A stiff shell at the wearer's right hip carries a brushcutter and keeps its shaft off the body over at least 150 mm width and 170 mm height, with a soft pad to be fitted behind it. It hangs from two slings of 25 × 1.5 mm webbing that come down 49 mm before and behind its middle line, leaning 12° forward and 20° rearward, the front one also 29° outward, each with up to 350 N; from the middle line and the level of those sling ends, a flat steel release plate 30 mm wide lies on the outer face, with 4.2 mm holes 7.5 mm to each side at 6.5 mm up and 48.5 mm down, and the tool's 600 N proof load hangs 20 mm out from that face. The shell meets knocks, rain and sun, and 8,000 are made a year.

Knocks call for a tough plastic, so the shell is moulded in PA6 with 2 mm walls. It measures about 190 × 222 mm. The middle 53 mm is flat for the release plate, and both wings bend back by 12° to follow the hip. A rim 10 mm deep stiffens the edge and holds the pad.

The tool hangs 24 mm in front of the slings' bars. That gives 600 × 24 = 14 N m, which presses the shell's foot toward the body. Two ribs, 7.5 mm deep and 14 mm from the middle, carry that moment down the shell. Between them the wall is 3 mm thick where the plate is riveted.

Each sling loops round an 8 mm bar across a window in its wing, so no loaded webbing needs a hole. The bars are turned by 12° and 20° to lie square to their slings. They are cored from behind against sink marks, and framed by a wall about 2 mm thick. The mould's halves meet in the windows, level with the bars, so no slides are needed.

CAD program (build123d, mm):

```python
"""Guard shell: x forward from its middle line, y up from a level 3 mm above the slings' bars, z outward from its flat outer face."""

import math
from build123d import *

DRAFT = 1
WALL = 2
RIVET_HOLE = 4.2
RIVET_SEAT = 3
GUARD_OUTLINE = [(-84, -201, 46), (86, -201, 32), (95, -90, 300), (95, 0, 18), (58, 21, 30), (-58, 21, 30), (-95, 0, 18), (-95, -90, 300)]
GUARD_MIDDLE, GUARD_WING, GUARD_CURVE = 35, 12, 80  # half of the flat middle; the wings' angle, and the radius between
GUARD_RIM = 10
GUARD_EDGE = 5
GUARD_BEAD, GUARD_BEAD_AT = 0.6, 6  # the rim steps out by so much, this far behind the face
GUARD_RIB_AT, GUARD_RIB_DEPTH, GUARD_RIB_FOOT = 14, 9.5, -180  # two ribs carry the moment of the tool's load down the guard
SLING_OUT, SLING_DROP, SLING_TURNS = 14, -3, (-12, 20)  # each sling is looped round a bar in a window of its wing, and leans by this angle
GUARD_BAR, SLING_WINDOW, SLING_FRAME, SLING_FRAME_DEPTH = 8, (-14, 14, -7.5, 12.5), 2.5, 6
RELEASE_DROP = -24
CHEEK_FOOT = -18
CHEEK_TOP = 18
RELIEF = 2
RELEASE_PAD = 15
RELEASE_RIVETS = [(x, y) for x in (-7.5, 7.5) for y in (CHEEK_FOOT - RELIEF - RELEASE_PAD / 2, CHEEK_TOP + RELIEF + RELEASE_PAD / 2)]


def rim(corners, inset=0, half=False):
    """The lines and arcs round corners (x, y, radius), drawn in by inset. half: the last side is a middle line."""
    points = [Vector(*corner[:2]) for corner in corners]
    way = math.copysign(1, sum(a.cross(b).Z for a, b in zip(points, points[1:] + points[:1])))
    sides = [(b - a).normalized() for a, b in zip(points, points[1:] + points[:1])]
    inward = [Vector(-side.Y, side.X) * way for side in sides]
    turns = []
    for k, (point, corner) in enumerate(zip(points, corners)):
        turn = math.atan2(sides[k - 1].cross(sides[k]).Z, sides[k - 1].dot(sides[k]))
        if half and k in (0, len(points) - 1):
            point += inward[k - 1 if k else 0] * inset
        else:
            point += (inward[k - 1] + inward[k]) * (inset / (1 + math.cos(turn)))
        radius = max(corner[2] - inset * way * math.copysign(1, turn), 0) if len(corner) > 2 else 0
        reach = radius * math.tan(abs(turn) / 2)
        turns.append((point - sides[k - 1] * reach, point + sides[k] * reach))
    edges = []
    for k, (start, end) in enumerate(turns):
        if (end - start).length > 1e-6:
            edges.append(Edge.make_tangent_arc(start, sides[k - 1], end))
        edges.append(Edge.make_line(end, turns[(k + 1) % len(turns)][0]))
    return edges


def pattern(corners, inset=0, half=False, holes=(), hole=RIVET_HOLE):
    """A flat face inside corners, with round holes."""
    face = Face(Wire(rim(corners, inset, half)), [Pos(*at) * Wire.make_circle(hole / 2) for at in holes])
    return face if face.normal_at().Z > 0 else -face


def field(x0, x1, y0, y1, radius=1):
    """A rectangle with round corners."""
    return pattern([(x0, y0, radius), (x1, y0, radius), (x1, y1, radius), (x0, y1, radius)])


def pair(x0, x1, y0, y1, radius=1):
    """A field, and its mirror image across x = 0."""
    return [field(x0, x1, y0, y1, radius), field(-x1, -x0, y0, y1, radius)]


WINGS = [Pos(side * GUARD_MIDDLE, 0) * Rot(0, side * GUARD_WING, 0) * Pos(side * SLING_OUT, 0) for side in (1, -1)]  # front and rear, on the guard
GUARD_BARS = [wing * Pos(0, SLING_DROP, -WALL / 2) * Rot(0, 0, turn) for wing, turn in zip(WINGS, SLING_TURNS)]  # each along its x
GUARD_RIVETS = [(x, y + RELEASE_DROP) for x, y in RELEASE_RIVETS]


def level(z, faces):
    """Faces, lifted to a height."""
    return [Pos(0, 0, z) * face for face in (faces if isinstance(faces, list) else [faces])]


def discs(points, d):
    return [Pos(*point) * Face(Wire.make_circle(d / 2)) for point in points]


def behind_guard(depth):
    """All that lies more than depth behind the guard's face."""
    drop = -150 * math.tan(math.radians(GUARD_WING))
    section = [(GUARD_MIDDLE + 150, drop), (GUARD_MIDDLE, 0, GUARD_CURVE), (-GUARD_MIDDLE, 0, GUARD_CURVE), (-GUARD_MIDDLE - 150, drop), (-GUARD_MIDDLE - 150, -150), (GUARD_MIDDLE + 150, -150)]
    return Solid.extrude(Plane.XZ.offset(-100) * pattern(section, depth), (0, -400, 0))


def rim_edges(body, way, facing=0.95):
    """The edges round a body's front (1) or back (-1)."""
    edges = [edge for face in body.faces() if face.normal_at().Z * way > facing for edge in face.edges()]
    return [edge for edge in edges if edges.count(edge) == 1]


def guard_body(outline, inset, front, back, edge):
    """A drafted body between two depths behind the guard's face, its front edge rounded."""
    with BuildPart() as body:
        extrude(level(-40, pattern(outline, inset)), 41, taper=DRAFT)
        add(behind_guard(front), mode=Mode.INTERSECT)
        fillet(rim_edges(body.part, 1), edge)
        add(behind_guard(back), mode=Mode.SUBTRACT)
    return body.part


def wing_prism(k, plan, taper):
    """A drafted prism through the front (0) or rear (1) wing; its plan is drawn about the sling's bar."""
    middle = (GUARD_BARS[k] * Pos(0, 0, -WALL)).position
    return Solid.extrude_taper(Pos(middle.X, middle.Y, middle.Z + 10) * Rot(0, 0, SLING_TURNS[k]) * plan, (0, 0, -20), taper)


def sling_window(k, grown, taper):
    x0, x1, y0, y1 = SLING_WINDOW
    return wing_prism(k, field(x0 - grown, x1 + grown, y0 - grown, y1 + grown, 2 + grown), taper)


with BuildPart() as shell:
    add(guard_body(GUARD_OUTLINE, 0, 0, GUARD_RIM - 1, GUARD_EDGE))
    add(guard_body(GUARD_OUTLINE, -GUARD_BEAD, GUARD_BEAD_AT, GUARD_RIM, GUARD_BEAD / 2))
    add(guard_body(GUARD_OUTLINE, WALL, WALL, GUARD_RIM + 1, GUARD_EDGE - WALL), mode=Mode.SUBTRACT)
    top = GUARD_OUTLINE[4][1] - WALL / 2
    extrude(level(-WALL, pair(GUARD_RIB_AT - WALL / 2, GUARD_RIB_AT + WALL / 2, GUARD_RIB_FOOT, top - 1, 0.5)), WALL - GUARD_RIB_DEPTH, taper=DRAFT / 2)
    extrude(level(-WALL, field(-GUARD_RIB_AT, GUARD_RIB_AT, RELEASE_DROP + CHEEK_FOOT - RELIEF - RELEASE_PAD - 5, top - 6)), WALL - RIVET_SEAT)
    extrude(discs(GUARD_RIVETS, RIVET_HOLE), -RIVET_SEAT, mode=Mode.SUBTRACT)
    for k, bar in enumerate(GUARD_BARS):
        add((sling_window(k, SLING_FRAME, DRAFT) & behind_guard(WALL / 2)) - behind_guard(SLING_FRAME_DEPTH))
        add(sling_window(k, 0, -DRAFT), mode=Mode.SUBTRACT)
        with BuildPart(bar * Rot(0, 90, 0)) as rod:
            Cylinder(GUARD_BAR / 2, SLING_WINDOW[1] - SLING_WINDOW[0] + 2 * SLING_FRAME)
            fillet(rod.edges().filter_by(GeomType.CIRCLE), SLING_FRAME)
        add(wing_prism(k, field(*SLING_WINDOW[:2], -1, 1, 0.5), -DRAFT) & behind_guard(WALL / 2), mode=Mode.SUBTRACT)  # it is cored from behind

result = shell.part
```
